- Closes the end of a drone's landing skid and is the part that touches the ground.
- The skid is a carbon tube, 16 mm outside and 13 mm inside, with square-cut ends. Its axis must lie 12 mm above level ground.
- Load: up to 147 N straight down in a hard landing, on stubble, gravel or concrete.
- It must grip on smooth ground, stay on when the skid is dragged, and be replaceable by hand.
- Sun, mud and frost.
- 600 a year.

A carbon tube's end splinters if it strikes stone, so it needs something soft and replaceable over it. EPDM stands sunlight and frost, and 600 a year justify a simple pressing mould with a core pin.

The bore is 15.6 mm on a 16 mm tube. That stretches the rubber by 2.6 %, and over 36 mm of depth it holds without glue and still pulls off by hand.

The axis height fixes the outside at 24 mm. Four ribs, each 4 mm wide, stand 1 mm proud of the body and carry the load. They leave 4.2 mm of rubber under the tube, and 3.2 mm between them.

The closed end is 4 mm thick, because the tube's sharp edge presses on it from inside. Its rim is tapered, so it rides over stubble when the skid slides.

CAD program (CadQuery, mm):

```python
"""Skid cap."""

import cadquery as cq

CAP_D, CAP_BORE, CAP_L, CAP_END = 24, 15.6, 40, 4


def skid_cap_profile():
    """The outside, from the closed end, with four ribs."""
    r = CAP_D / 2
    ribs = [p for z in (6, 15, 24, 33) for p in ((r - 1, z - 1.5), (r, z), (r, z + 4), (r - 1, z + 5.5))]
    return [(0, 0), (r - 4, 0), (r - 1, 3), *ribs, (r - 2, CAP_L), (0, CAP_L)]


cap = (
    cq.Workplane("XZ")
    .polyline(skid_cap_profile())
    .close()
    .revolve(360, (0, 0, 0), (0, 1, 0))
    .faces(">Z")
    .workplane(origin=(0, 0, CAP_L))
    .hole(CAP_BORE, CAP_L - CAP_END)
)

result = cap
```
